When a cabinet door is latched, its cam rests on a strike block inside the centre post, side by side with the cam of the door opposite, and the height of that block decides how far both doors' 11 mm gaskets are squeezed: 8 mm is the aim, and 20 to 35% is allowed. The fitter needs loose pieces to add or remove under the block, which is 45 x 82 mm and nominally stands 1 mm off the post's inner face; this face is flat for 45.2 mm between the bends, and an M5 stud with a collar 6.5 mm wide and 0.8 mm high rises from it on the centreline, 10 mm from the block's upper end. About 1,200 are needed a year, in a clean room wiped with isopropanol.

Steps of 1 mm are fine enough here, as long as the gasket heights of the two doors differ by no more than 0.6 mm. The fitter can then bring their mean within 0.5 mm of the 8 mm aim, so if the doors sit alike, each gasket ends between 7.5 and 8.5 mm, squeezed by 23 to 32%. With 2 mm steps it could end at 7 or 9 mm, which is 36 or 18% and out of range.

A shim moves both doors together and can't even out a difference between them. At 0.6 mm, one gasket can end 0.5 + 0.3 = 0.8 mm off the aim, at 7.2 or 8.8 mm, which is 35 or 20% and the limit. The fitter therefore measures both doors; if they differ by more, the doors or their cams must be put right before the shims are chosen.

The shim is a flat plate of stainless 304, laser-cut and tumbled to take off the burrs, since a burr would hold the block up. It has the block's full outline, 45 x 82 mm, and so supports it under both cams as well as at the stud. A wider plate would ride up on the post's bends.

The hole is 7 mm, not a close fit on the M5 thread: it has to drop over the 6.5 mm collar, which is lower than the shim is thick, so the plate lies flat.

CAD program (build123d, mm):

```python
"""Strike shim. z = 0 lies on the post; y runs down the post, from 30 mm below the block's upper end."""

from build123d import *

STRIKE_W = 45
STRIKE_STUD = (0, -20)
SHIM_T = 1
STRIKE_TOP = -30
TOE = 52
UP = (Align.CENTER, Align.CENTER, Align.MIN)
CUT = Mode.SUBTRACT


def holes(d, *places, depth=12):
    with Locations(*places):
        Cylinder(d / 2, depth, mode=CUT)


with BuildPart() as shim:  # one more or less sets the gaskets' squeeze
    with Locations((0, (STRIKE_TOP + TOE) / 2)):
        Box(STRIKE_W, TOE - STRIKE_TOP, SHIM_T, align=UP)
    holes(7, STRIKE_STUD)

result = shim.part
```
